- Job: carry torque from a coupling inside a bait boat's hull to a propeller outside it, and pass the thrust to a bearing. Each boat has two, so 12,000 a year.
- Datum: the ball bearing's forward face; distances run aft.
- Coupling hub: 3 mm bore, from −9.5 to −2.5, with an M3 set screw at −6.
- Ball bearing: 3 × 8 × 4, from 0 to 4. It must take thrust both ways.
- Bronze bush: 4 mm bore, from 194.6 to 202.6. A lip seal for a 4 mm shaft follows, to 205.6.
- Propeller: plastic hub, 4.1 mm bore, from 207.25 to 223.25, driven by a 1.5 mm cross pin at 209.75. An M3 lock nut and a 1 mm washer hold it on. They must not squeeze the hub.
- Duty: 4,600 rpm, 0.025 N m, and 0.05 N m when weed fouls the blades.
- Surroundings: fresh water and silt aft, grease between.

Thrust comes both ways, so the bearing is trapped. A 3 mm journal ends in a shoulder against its aft face, and a clip in a 2.3 mm groove sits ahead of it with 0.1 mm of play. The shaft's place is then fixed by its own sizes, before the set screw is tightened.

That groove is the thinnest section: 16 × 50 / (π × 2.3³) = 21 MPa at the fouled torque, which is light. Stainless 303 resists fresh water and turns cleanly.

The main length is 3.96 mm, to run in the 4 mm bush. It ends in a second shoulder at 223.5, which is 0.25 mm behind the hub. The nut clamps its washer on that steel face, so the hub floats and carries no preload.

The shaft is 240 mm long, turned from bar. A flat for the set screw is milled, a 1.55 mm pin hole is drilled, and both running diameters are then ground together, for bearing, bush and seal. If the journal ran square into its shoulder, the wheel would leave a fillet there; the bearing's corner clears only about 0.15 mm, so a larger fillet would hold the ring off its seat and use up the clip's play. A relief 0.5 mm wide and 2.7 mm in diameter, turned before grinding, therefore ends the journal at that shoulder. It is still thicker than the clip's groove, and leaves the ring 3.5 mm of journal to sit on.

The model, in FreeCAD:

```python
"""Propeller shaft. Its forward shoulder and a clip hold it in the ball bearing; its aft shoulder takes the propeller's nut.

z runs aft from the shaft's forward end, which lies 10 mm ahead of the bearing's forward face.
Names in _Y are places along the boat, where that face lies at -5.
"""

import FreeCAD as App
import Part
from FreeCAD import Vector

MOTOR_Y = -35
MOTOR_SHAFT = 3.175
COUPLER_Y = MOTOR_Y + 5.5
COUPLER_L = 22
COUPLER_HUB = 7
COUPLER_BORES = (MOTOR_SHAFT, 3)
BEARING_Y = COUPLER_Y + COUPLER_L + 2.5
BEARING_L = 4
CLIP_GROOVE = 2.3
CLIP_T = 0.6
GROOVE_L = 0.65
END_PLAY = 0.1
RELIEF_D, RELIEF_L = 2.7, 0.5  # at the journal's shoulder, where the grinding wheel runs out
SHAFT_Y, SHAFT_L, SHAFT_D, JOURNAL_D, FLAT_L, FLAT_R = COUPLER_Y + COUPLER_L - COUPLER_HUB - 0.5, 240, 3.96, COUPLER_BORES[1], 6.5, 1.2
THREAD_D = 3
THREAD_L = 6.5
THREAD_CHAMFER = 0.4
WASHER_Y = SHAFT_Y + SHAFT_L - THREAD_L
HUB_L = 16
HUB_PLAY = 0.25
HUB_Y = WASHER_Y - HUB_PLAY - HUB_L  # the propeller hub's forward face
PIN_HOLE = 1.55
PIN_IN = 2.5


def rect(x0, x1, y0, y1):
    return [(x0, y0), (x1, y0), (x1, y1), (x0, y1)]


def rod(start, end, d):
    way = end - start
    return Part.makeCylinder(d / 2, way.Length, start, way)


def turned(*profile):
    """A round piece about z from its (radius, z) outline."""
    points = [Vector(r, 0, z) for r, z in profile]
    face = Part.Face(Part.makePolygon(points + points[:1]))
    return face.revolve(Vector(0, 0, 0), Vector(0, 0, 1), 360)


PIN_Z, JOURNAL_L, GROOVE_Z = HUB_Y + PIN_IN - SHAFT_Y, BEARING_Y + BEARING_L - SHAFT_Y, BEARING_Y - END_PLAY + GROOVE_L - CLIP_T - SHAFT_Y

r, journal, thread, c, shoulder = SHAFT_D / 2, JOURNAL_D / 2, THREAD_D / 2, THREAD_CHAMFER, SHAFT_L - THREAD_L
shaft = turned((0, 0), (journal - c, 0), (journal, c), (journal, JOURNAL_L - RELIEF_L), (RELIEF_D / 2, JOURNAL_L - RELIEF_L), (RELIEF_D / 2, JOURNAL_L), (r, JOURNAL_L), (r, shoulder), (thread, shoulder), (thread, SHAFT_L - c), (thread - c, SHAFT_L), (0, SHAFT_L))  # M3
shaft = shaft.cut(turned(*rect(CLIP_GROOVE / 2, r, GROOVE_Z - GROOVE_L, GROOVE_Z)))
shaft = shaft.cut(Part.makeBox(SHAFT_D, 1, FLAT_L, Vector(-r, -FLAT_R - 1, 0)))
shaft = shaft.cut(rod(Vector(0, -SHAFT_D, PIN_Z), Vector(0, SHAFT_D, PIN_Z), PIN_HOLE))

result = shaft
Part.show(result)
```
